Job: close a servo motor's rear, carry bearing and brake, and house encoder and wiring. Datum: joint face to the body, z forward, y up. "x4" means quarter turns.

- Body: bore 119 H7; M5 at (32, 55.6) x4, a 9 x 1 bonded seal under each head; dowel 3 mm at (38, 51.5), 4 proud.
- Bearing 47 x 14: front at z = 3, slides on a spring 2.5 high. 175 N.
- Brake, 24 Nm: 108 outside, back at z = 1, recess 56 x 3.5; M4 on radius 50 at 30°, 150°, 270°; dowel 3 mm at 210°, 4 proud.
- Encoder: 38 mm, tether on z = -18, M3 at x = ±31.
- Receptacle: seat y = 64.2, z = -24; M3 on a 19.8 square; way 16.
- Cover: gasket at z = -42.6; lips 118.9 across, 2.5 high; M4 at (58, 35) x4.
- Leads, a 14.4 x 6 plug and the brake's 8 mm socket pass at y = 36 to 54.
- One M4 earth screw.

Outline 130 square, IP54, 4,000 yearly.

So many bosses, ribs and openings in one piece suit pressure die casting in A380, with only fits, seats and holes machined. The die parts at the joint face, and the outside has 0.75° of draft.

A wall about 4.5 mm thick, stiffened by six ribs, carries the bearing hub. The hub's outside is the brake's 55.9 mm pilot, so brake and bearing share one centre. The bearing seat is 47.02 mm, loose enough to slide, and an O-ring groove inside it keeps the ring from creeping.

The joint has a 7 mm spigot with its own O-ring groove and four M5 seats at z = -6. A 24 x 20.2 mm window lets the plug through. It tapers by 4.5° so that a grommet can wedge in it.

Under the receptacle, two ribs give its M3 screws blind threads, so none of these holes opens into the chamber. Separate bosses carry the encoder's tether and the earth screw.

CAD program (CadQuery, mm):

```python
"""Rear housing."""

from math import acos, cos, degrees, dist, hypot, radians, sin, tan
import cadquery as cq

FRAME = 130
HALF = FRAME / 2
ARM = 41.5  # half the width of a flat side
SCOOP_R = 12
EDGE_R = 1.5
Z_REAR = -228
Z_COVER = -271
STOCK = 0.5  # on cast faces that are machined
LEAD = 0.5  # lead-in chamfers
SPIGOT_GRIP = 0.01
REAR_SCREW_AT = (32, 55.6)
REAR_PAD = 6
REAR_SPOT = 9.5
COVER_SCREW_AT = (58, 35)
TAP_DRILL, CLEAR = {3: 2.5, 4: 3.3, 5: 4.2, 8: 6.8}, {3: 3.4, 4: 4.5, 5: 5.5}
PITCH = {3: 0.5, 4: 0.7, 5: 0.8, 8: 1.25}
REAR_FIT = 119
SPIGOT_L = 7
SPIGOT_WALL = 3.5
GLAND_DEPTH = 1.15
GLAND_W = 2.1
GLAND_AT = 3.5
GASKET_GAP = 0.4
DOWEL = (3, 10)
DOWEL_IN = 6
DOWEL_PLAY = 0.2
DOWEL_OUT, DOWEL_AT = DOWEL[1] - DOWEL_IN, (38, 51.5)  # the dowel is pressed into the body
DOWEL_ROOM = (DOWEL[0] + DOWEL_PLAY, DOWEL_OUT + 0.5)
REAR_BEARING = (20, 47, 14)  # 6204
REAR_L = Z_REAR - Z_COVER - GASKET_GAP
REAR_DRAFT = 0.75
CHAMBER_DRAFT = 1.5
REAR_WALL = 4
REAR_INSET = round(REAR_L * tan(radians(REAR_DRAFT)), 2)
BRAKE_SEAT, BRAKE_PILOT_D, BRAKE_PILOT_H, FLOOR = 1, 56, 3, -3.5
BEARING_FACE = 3
WAVE_H = 2.5
HUB_FLOOR_T = 3
TAIL_HOLE_D = 22
SPRING_SEAT = BEARING_FACE - REAR_BEARING[2] - WAVE_H
TETHER_SEAT = -18
TETHER_R = 31
WINDOW, WINDOW_AT, WINDOW_R, WINDOW_DRAFT = (24, 20.2), 44.5, 4, 4.5  # the leads' way through the bearing wall
EARTH_AT = (30, 30)
EARTH_SEAT = -14
LIP_H = 2.5
CREEP_RING_AT = BEARING_FACE - REAR_BEARING[2] / 2  # an O-ring in the seat keeps the sliding bearing from turning, and centres it when the seat is hot
BRAKE_D = 108
BRAKE_SCREW_R = 50
MOUNT_ANGLE = 30
BRAKE_DOWEL_ANGLE = 210
Z_CONNECTOR = -252
CONNECTOR_SEAT = HALF - 0.8
FOOT_W = 26
FOOT_SCREWS = 19.8
WAY_D = 16


def polar(r, angle):
    return r * cos(radians(angle)), r * sin(radians(angle))


def circle_of(r, count, first=0):
    return [polar(r, first + 360 * k / count) for k in range(count)]


def four(at):
    """A place and its three quarter turns."""
    x, y = at
    return [(x, y), (-y, x), (-x, -y), (y, -x)]


def lean(depth, angle):
    return abs(depth) * tan(radians(angle))


def level(z):
    return cq.Workplane("XY", origin=(0, 0, z))


def put(tool, workplane, places):
    """That solid at each of the places on a workplane."""
    return workplane.pushPoints(places).eachpoint(lambda loc: tool.val().moved(loc), True)


def chamfered(points):
    """Corners (r, z); a third number breaks that corner."""
    out = []
    for k, (r, z, *size) in enumerate(points):
        for other in (points[k - 1], points[(k + 1) % len(points)]) if size else ():
            share = size[0] / hypot(other[0] - r, other[1] - z)
            out.append((r + (other[0] - r) * share, z + (other[1] - z) * share))
        out += [] if size else [(r, z)]
    return out


def turned(points, rounded=False):
    """A half section revolved about Z. A third number is a chamfer, or a radius if rounded."""
    corners = [p[:2] for p in points] if rounded else chamfered(points)
    s = cq.Sketch().polygon([*corners, corners[0]])
    for r, z, radius in (p for p in points if rounded and len(p) == 3):
        s = s.reset().vertices(cq.selectors.NearestToPointSelector((r, z, 0))).fillet(radius)
    return cq.Workplane("XZ").placeSketch(s).revolve(360, (0, 0, 0), (0, 1, 0))


def ring(inner_d, outer_d, z0, z1):
    """A plain ring."""
    return turned([(inner_d / 2, z0), (outer_d / 2, z0), (outer_d / 2, z1), (inner_d / 2, z1)])


def cone(r, end_r, height):
    """A cone from z = 0, upward or downward."""
    return turned([(0, 0), (r, 0), (end_r, height), (0, height)])


def blind(d, depth, drill_d=None, drill_depth=None):
    """A hole from z = 0 downward that ends in the drill's point; with drill_d, a thread and its tap drill."""
    r, end = (drill_d or d) / 2, drill_depth or depth
    step = [(d / 2, -depth), (r, -depth)] if drill_d else []
    return turned([(0, 0), (d / 2, 0), *step, (r, -end), (0, -end - r * tan(radians(20)))])


def tapped(size, depth):
    return blind(size, depth, TAP_DRILL[size], depth + 3 * PITCH[size])


def rounded_rectangle(width, height, radius):
    return cq.Sketch().rect(width, height).vertices().fillet(radius)


# The outlines are arcs (x, y, radius, from angle, to angle) for one quarter, joined by lines.
def scooped_outline():
    """Four flat sides with scooped corners."""
    x, y, scoop = HALF - EDGE_R, ARM - EDGE_R, ARM + SCOOP_R
    return [(x, -y, EDGE_R, -90, 0), (x, y, EDGE_R, 0, 90), (scoop, scoop, SCOOP_R, 270, 180)]


def chamber_outline(inset, boss_r):
    """The room inside the rear housing or cover, less the four bosses of the cover screws."""
    boss_x, boss_y = (v - boss_r for v in COVER_SCREW_AT)
    half, arm, edge, corner, round_r = HALF - inset, ARM - inset, 3, 2.5, boss_r - 1
    scoop, scoop_r = ARM + SCOOP_R, SCOOP_R + inset
    # the corner between boss and scoop
    angle = degrees(acos((scoop - boss_x + corner) / (scoop_r + corner)))
    corner_y = scoop - (scoop_r + corner) * sin(radians(angle))
    return [
        (half - edge, edge - arm, edge, -90, 0),
        (half - corner, boss_y - corner, corner, 0, 90),
        (boss_x + round_r, boss_y + round_r, round_r, 270, 180),
        (boss_x - corner, corner_y, corner, 0, angle),
        (scoop, scoop, scoop_r, angle + 180, 180),
    ]


def traced(outline, z, inset=0):
    """The closed wire of an outline on the level z, moved inward by inset."""
    arcs = []
    for k in range(4):
        for x, y, r, first, last in outline:
            cx, cy = four((x, y))[k]
            r += inset if last < first else -inset
            turns = [polar(r, angle + 90 * k) for angle in (first, (first + last) / 2, last)]
            arcs.append([(cx + dx, cy + dy) for dx, dy in turns])
    here = arcs[0][0]
    path = level(z).moveTo(*here)
    for start, middle, end in arcs:
        if dist(here, start) > 1e-6:
            path = path.lineTo(*start)
        path = path.threePointArc(middle, end)
        here = end
    return path.close().val()


def drafted(outline, z, depth, angle):
    """A prism that narrows as it leaves that level, up or down by depth."""
    wires = [traced(outline, z), traced(outline, z + depth, lean(depth, angle))]
    return cq.Workplane(obj=cq.Solid.makeLoft(wires, True))


def behind(path, z):
    """What a cut along that path takes away, up to the level z."""
    return turned([*path, (path[-1][0], z), (path[0][0], z)])


BRAKE_MOUNTS, BRAKE_DOWEL = circle_of(BRAKE_SCREW_R, 3, MOUNT_ANGLE), polar(BRAKE_SCREW_R, BRAKE_DOWEL_ANGLE)
TETHER_SCREWS = circle_of(TETHER_R, 2)
CONNECTOR_AT = Z_CONNECTOR - Z_REAR
FOOT_HOLES = four((FOOT_SCREWS / 2, FOOT_SCREWS / 2))
COVER_TAP, EARTH_TAP, TETHER_TAP, FOOT_TAP = 10, 8.5, 7, 5.5
FOOT_RIB_W, FOOT_RIB_AT = 7.6, WINDOW_AT + WINDOW[1] / 2  # the ribs in which the connector's screws end blind
WAY_DEPTH = CONNECTOR_SEAT - FOOT_RIB_AT + 1
BRAKE_PILOT_R, REAR_SPIGOT_R, REAR_SEAT_R = (BRAKE_PILOT_D - 0.1) / 2, (REAR_FIT + SPIGOT_GRIP) / 2, (REAR_BEARING[1] + 0.02) / 2
PILOT_TOP = BRAKE_SEAT + BRAKE_PILOT_H
REAR_JOINT = [(80, 0), (REAR_SPIGOT_R, 0), (REAR_SPIGOT_R, SPIGOT_L, LEAD), (REAR_FIT / 2 - 5, SPIGOT_L)]
REAR_BRAKE_SEAT = [(BRAKE_D / 2 + 0.5, BRAKE_SEAT + 1), (BRAKE_D / 2 + 0.5, BRAKE_SEAT), (BRAKE_PILOT_R, BRAKE_SEAT), (BRAKE_PILOT_R, PILOT_TOP, LEAD),
                   (REAR_SEAT_R, PILOT_TOP, LEAD), (REAR_SEAT_R, SPRING_SEAT), (TAIL_HOLE_D / 2 - 1, SPRING_SEAT)]
REAR_MOUTH = [(80, -REAR_L), (REAR_FIT / 2, -REAR_L, LEAD), (REAR_FIT / 2, -REAR_L + LIP_H + 0.5), (REAR_FIT / 2 - 2, -REAR_L + LIP_H + 0.5)]


def rear_casting():
    """The rear housing as it leaves the die, which parts at the joint face."""
    mouth, hub_end = -REAR_L - STOCK, SPRING_SEAT - HUB_FLOOR_T
    p = drafted(scooped_outline(), STOCK, mouth - STOCK, REAR_DRAFT)
    chamber = drafted(chamber_outline(REAR_INSET + REAR_WALL, 4.5), mouth, FLOOR - mouth, CHAMBER_DRAFT)
    p = p.cut(chamber.faces(">Z").edges().fillet(1))
    # spigot, brake seat and bearing hub
    spigot_r, top, seat, pilot_r = REAR_FIT / 2 + STOCK, SPIGOT_L + STOCK, BRAKE_SEAT + STOCK, BRAKE_PILOT_D / 2 + STOCK
    inner_r = REAR_FIT / 2 - SPIGOT_WALL
    p = p.union(turned([(0, PILOT_TOP + STOCK), (pilot_r - 0.15, PILOT_TOP + STOCK), (pilot_r + 0.1, seat, 0.8), (inner_r - 0.4, seat, 1), (inner_r, top), (spigot_r - 0.2, top), (spigot_r + 0.1, STOCK),
                        (pilot_r + 3, FLOOR), (pilot_r - 0.3, FLOOR, 1.5), (pilot_r - 0.9, hub_end, 1.5), (0, hub_end)], True))
    # ribs, bosses for tether and earth, seats for the screws, and two ribs under the connector
    rib_l = HALF - pilot_r
    rib = cq.Workplane("XY", origin=(pilot_r - 3 + rib_l / 2, 0, FLOOR + 0.5)).rect(rib_l, 3).extrude(-5.5, taper=4)
    for angle in (0, 45, 135, 180, 225, 315):
        p = p.union(rib.rotate((0, 0, 0), (0, 0, 1), angle))
    for places, z, r, end_r, height in (
        (TETHER_SCREWS, FLOOR, 4.3, 3.6, FLOOR - TETHER_SEAT + STOCK),
        ([EARTH_AT], FLOOR, 4.8, 4.2, FLOOR - EARTH_SEAT + STOCK),
        (four(REAR_SCREW_AT), FLOOR + 0.5, 6.5, 6.2, FLOOR + 0.5 + REAR_PAD + STOCK),
        ([DOWEL_AT], FLOOR + 0.5, 3, 2.7, FLOOR + 0.5 + DOWEL_OUT + 3.5),
    ):
        p = p.union(put(cone(r, end_r, -height), level(z), places))
    foot_rib_l = HALF - 1.5 - FOOT_RIB_AT
    foot_rib = (
        cq.Workplane("XY")
        .placeSketch(rounded_rectangle(FOOT_RIB_W, foot_rib_l, 2))
        .extrude(CONNECTOR_AT - FOOT_W / 2 - 1 - FLOOR - 0.5, taper=CHAMBER_DRAFT)
    )
    p = p.union(put(foot_rib, level(FLOOR + 0.5), [(side * FOOT_SCREWS / 2, FOOT_RIB_AT + foot_rib_l / 2) for side in (-1, 1)]))
    # cored bore, window and holes
    seat_r = REAR_BEARING[1] / 2 - 0.25
    p = p.cut(turned([(0, top), (seat_r + 0.1, top), (seat_r - 0.7, SPRING_SEAT + STOCK, 0.8), (TAIL_HOLE_D / 2, SPRING_SEAT + STOCK), (TAIL_HOLE_D / 2 - 0.3, hub_end), (0, hub_end)], True))
    grow = lean(top - seat, WINDOW_DRAFT)
    window = (
        cq.Workplane("XY", origin=(0, WINDOW_AT, top))
        .placeSketch(rounded_rectangle(WINDOW[0] + 2 * grow, WINDOW[1] + 2 * grow, WINDOW_R + grow))
        .extrude(FLOOR - top, taper=WINDOW_DRAFT)
    )
    p = p.cut(window)
    core_l = REAR_L - COVER_TAP - 4
    core = turned([(0, 0), (3.4, 0), (3.4 - lean(core_l, 2), -core_l, 1.5), (0, -core_l)], True)
    p = p.cut(put(core, level(STOCK), four(COVER_SCREW_AT)))
    for places, z in ((four(COVER_SCREW_AT), mouth), ([EARTH_AT], EARTH_SEAT - STOCK)):
        p = p.cut(put(cone(1.5, 1.1, 9), level(z), places))
    return p


p = rear_casting()
for path, z in ((REAR_JOINT, 10), (REAR_BRAKE_SEAT, 10), (REAR_MOUTH, -50)):
    p = p.cut(behind(path, z))
p = p.cut(ring(REAR_FIT - 2 * GLAND_DEPTH, REAR_FIT + 2, GLAND_AT - GLAND_W / 2, GLAND_AT + GLAND_W / 2))
p = p.cut(ring(REAR_BEARING[1] - 2, REAR_BEARING[1] + 2 * GLAND_DEPTH, CREEP_RING_AT - GLAND_W / 2, CREEP_RING_AT + GLAND_W / 2))
p = p.cut(put(blind(*DOWEL_ROOM), level(0), [DOWEL_AT]))
for places, d, z in ((four(REAR_SCREW_AT), CLEAR[5], -REAR_PAD), (BRAKE_MOUNTS, CLEAR[4], FLOOR), ([BRAKE_DOWEL], DOWEL_ROOM[0], FLOOR)):
    p = p.cut(level(z).pushPoints(places).circle(d / 2).extrude(BRAKE_SEAT - z))
p = p.cut(level(-REAR_PAD).pushPoints(four(REAR_SCREW_AT)).circle(REAR_SPOT / 2).extrude(-REAR_L))
for places, z in ((TETHER_SCREWS, TETHER_SEAT), ([EARTH_AT], EARTH_SEAT)):
    p = p.cut(level(z).pushPoints(places).circle(5).extrude(-2 * STOCK))
for places, z, size, depth in ((four(COVER_SCREW_AT), -REAR_L, 4, COVER_TAP), (TETHER_SCREWS, TETHER_SEAT, 3, TETHER_TAP), ([EARTH_AT], EARTH_SEAT, 4, EARTH_TAP)):
    p = p.cut(put(tapped(size, depth).rotate((0, 0, 0), (1, 0, 0), 180), level(z), places))
# the connector's seat, its way and four M3
seat = cq.Plane(origin=(0, CONNECTOR_SEAT, CONNECTOR_AT), xDir=(1, 0, 0), normal=(0, 1, 0))
p = p.cut(cq.Workplane(seat).placeSketch(rounded_rectangle(FOOT_W + 1, FOOT_W + 1, 3.5)).extrude(1))
p = p.cut(cq.Workplane(seat).circle(WAY_D / 2).extrude(-WAY_DEPTH))
p = p.cut(put(tapped(3, FOOT_TAP), cq.Workplane(seat), FOOT_HOLES))

result = p
```
